Inside the duct of an underwater thruster, this part holds the motor on the axis. The datum is the duct's centre, with z along the axis toward the propeller's side.

- It holds a steel bearing tube on the axis: the tube's shank is 9.5 mm across, between a flange at z = -17 and a bush flange at z = -29.
- Duct: four recesses at 0, 90, 180 and 270°, 8.5 mm wide, out to 44.7 mm radius, with their seat at z = -12. Screws of 2.9 mm come in radially at z = -17.5.
- Nose cone: 41 mm across, against z = -29, with two 2.9 mm screws at 15 mm radius, at 135 and 315°.
- The motor's lead, 7 mm wide, passes at 45°, 8 to 12 mm from the axis.
- Loads: 40 N of thrust either way; 0.5 N m of torque.
- Block little of the water's path. Sea water.
- 80 a year.

Thrust and torque both have to cross the water's path, so I want few, thin arms. Four arms of 3 mm run from a 41 mm hub to the recesses. They are 11 mm deep at the hub, along the flow. Each carries 10 N of thrust at 24 mm, which gives about 4 MPa, and the torque adds about as much across the thin way. PA12 bears that easily.

Sintered nylon suits the shape: arms, hub and thicker screw ends come out in one piece, with no mould for 80 a year. It isn't accurate enough to centre a motor, so the 10 mm bore only leaves room for adhesive round the tube's shank, and the running fits stay on the steel.

The hub is 12 mm thick, as the two flanges ask. The arms end in blocks 8 mm wide, with 0.5 mm of play in the recesses and 2.3 mm pilot holes. A slot 8 mm wide at 45° lets the lead through between two arms.

CAD program (FreeCAD, mm):

```python
"""Motor base."""

import FreeCAD as App
import Part
from FreeCAD import Vector

PILOT = 2.3  # for 2.9 thread-forming screws
PRINT_PLAY = 0.5  # across a slip fit in sintered nylon
HUB_D = 41
BASE_Z0, BASE_Z1 = -29, -17
ARM_R, ARM_W, ARM_T, ARM_Z0, ARM_Z1 = 44.5, 8, 3, -22, -12
ARM_SCREW_Z = -17.5
NOSE_SCREW_R = 15
TUBE_SHANK = 9.5
LEAD_TURN = 45
EDGE = 0.5
ORIGIN, Z_AXIS = Vector(0, 0, 0), Vector(0, 0, 1)


def half_section(points):
    corners = [Vector(x, 0, z) for x, z in points]
    return Part.Face(Part.makePolygon(corners + corners[:1]))


def polar(shape, count, start=0):
    return [shape.rotated(ORIGIN, Z_AXIS, start + i * 360 / count) for i in range(count)]


hub, seat = HUB_D / 2, (TUBE_SHANK + PRINT_PLAY) / 2
base = half_section([(seat, BASE_Z0), (hub, BASE_Z0), (hub, BASE_Z1), (seat + EDGE, BASE_Z1), (seat, BASE_Z1 - EDGE)]).revolve(ORIGIN, Z_AXIS, 360)

arm = half_section([(hub - 1, BASE_Z0), (ARM_R - 6, ARM_Z0), (ARM_R - 6, ARM_Z1 - 1), (hub - 1, BASE_Z1 - 1)])
arm = arm.translated(Vector(0, -ARM_T / 2, 0)).extrude(Vector(0, ARM_T, 0))
pad = Part.makeBox(9, ARM_W, ARM_Z1 - ARM_Z0, Vector(ARM_R - 9, -ARM_W / 2, ARM_Z0))
base = base.multiFuse(polar(arm, 4) + polar(pad, 4)).removeSplitter()

arm_screw = Part.makeCylinder(PILOT / 2, 7.5, Vector(ARM_R, 0, ARM_SCREW_Z), Vector(-1, 0, 0))
nose_screw = Part.makeCylinder(PILOT / 2, BASE_Z1 - BASE_Z0, Vector(NOSE_SCREW_R, 0, BASE_Z0))
lead = Part.makeBox(16, 8, BASE_Z1 - BASE_Z0, Vector(15.7 - 8, -4, BASE_Z0))  # way for the motor's cable
base = base.cut(polar(arm_screw, 4) + polar(nose_screw, 2, LEAD_TURN + 90) + polar(lead, 1, LEAD_TURN))

result = base.removeSplitter()
Part.show(result)
```
